The bending depth of a press brake is set by a nut inside each hollow piston. The nut hangs on a screw that enters from above, and the piston stops when an inner shoulder lands on it. This part is that shoulder.

- The piston is 135 mm across with a 100 mm bore. Its top may be opened to 112 mm, 40 mm deep. Nothing may stand above it.
- The nut is 99.8 mm across, with 1 mm chamfers and six 6.5 mm holes on an 86 mm circle. It goes into the piston first.
- The screw's thread is M72 and its stem 75 mm; both must pass freely.
- Oil must flow past into the hollow piston.
- With no sheet to resist, the full 230 bar lands on the part: 329 kN, a million times.
- It works in clean hydraulic oil and must not come loose or shift.
- 400 a year.

The nut has to go in before the shoulder, so the shoulder is a separate ring that screws into the piston's mouth. I turn it from 42CrMo4 tube, bought tempered, so it needs no heat treatment afterwards.

The outside is an M110x2 thread, and the ring is 35 mm high. About 30 mm of thread engage. If half of that length is metal, it shears with 329,000 / (π x 110 x 30 / 2) = 63 N/mm².

The bore is 77 mm, 1 mm clear of the stem all round. A wider bore would cost landing face: about 2,600 mm² remain on the nut, which gives 127 N/mm².

Two 6 mm holes, 93 mm apart, run right through. They take a pin spanner and add to the oil's way past the stem. The outer edge is chamfered below to start the thread, and the bore above to lead the screw in. A set screw through the piston's wall locks the ring.

CAD program (OpenSCAD, mm):

```openscad
// Stop ring. The piston's inner shoulder, M110x2, which lands on the stop nut.

$fn = 192;

STOP_RING_D = 110;
STOP_RING_H = 35;
SPANNER_HOLE = 6;
SPANNER_R = 46.5;
STEM_D = 75;
STOP_RING_BORE = STEM_D + 2;
LEAD_IN = 1.5;
eps = 0.01;

// A ring about z, with a lead-in outside at the bottom and in the bore at the top.
module ring(bore, d, height, lead_in) {
    rotate_extrude()
        polygon([
            [bore / 2, 0],
            [d / 2 - lead_in, 0],
            [d / 2, lead_in],
            [d / 2, height],
            [bore / 2 + lead_in, height],
            [bore / 2, height - lead_in]
        ]);
}

difference() {
    ring(STOP_RING_BORE, STOP_RING_D, STOP_RING_H, LEAD_IN);

    // they take a pin spanner, and pass the oil
    for (x = [-SPANNER_R, SPANNER_R])
        translate([x, 0, -eps])
            cylinder(d = SPANNER_HOLE, h = STOP_RING_H + 2 * eps);
}
```
